- Passes the thrust of a brass slider to a swinging fork of printed PETG, so that the slider's pivot doesn't dig into the plastic.
- Slider's pivot: a round stub, Ø3.97 and 2.3 long. Its axis is the datum.
- Fork: a straight track, 6.2 wide, whose walls run from 0.25 to 2.65 off the slider's face, with a round inner end 15.4 from the fork's own axle.
- The stub runs 22 to 23.8 from that axle, and the fork leans up to 22.3° each way.
- Thrust: 60 N at each stub, shared evenly by two.
- Slow motion, a few strokes a minute, greased, dry room.
- It stays captive between slider and fork.
- 200 a year.

At full lean the force square to the track is 60 / cos 22.3° = 65 N. On a bare round stub that would be line contact in plastic. A block 8 mm long and 2.4 mm thick bears on the track's wall over about 7 by 2.15 mm, which makes 65 / (7 × 2.15) = 4.3 MPa.

Stainless 303 comes as drawn bar, and its drawn faces are smooth enough to slide on. So I buy 8 x 6 mm section, round its four long edges to 0.5 mm with a corner-rounding cutter, since tumbling alone would only break them, saw off 2.4 mm slices, ream the hole in a jig and tumble them. The two faces that bear on the track need no machining.

The 6 mm width leaves 0.2 mm play in the track. The thickness covers the 2.3 mm stub and leaves 0.25 mm of float. The hole is 4.03 mm, a free running fit, with about 1 mm of steel beside it. At its innermost place the block's end is 18 mm from the axle, 0.5 mm inside the track's round end, and corners of 0.5 mm radius keep it clear there.

The part in CadQuery (millimetres):

```python
"""Block."""

import cadquery as cq

BREAK = 0.3  # chamfers at the mouths of bores; on small holes, as here
BLOCK_L = 8
BLOCK_W = 6
BLOCK_T = 2.4
BLOCK_CORNER = 0.5
BLOCK_HOLE = 4.03

result = (
    cq.Workplane("XY")
    .box(BLOCK_L, BLOCK_W, BLOCK_T, centered=(True, True, False))
    .edges("|Z")
    .fillet(BLOCK_CORNER)
    .faces(">Z")
    .workplane()
    .hole(BLOCK_HOLE)
    .faces(">Z")
    .edges("%CIRCLE")
    .edges(cq.selectors.RadiusNthSelector(-1))
    .chamfer(BREAK)
)
```
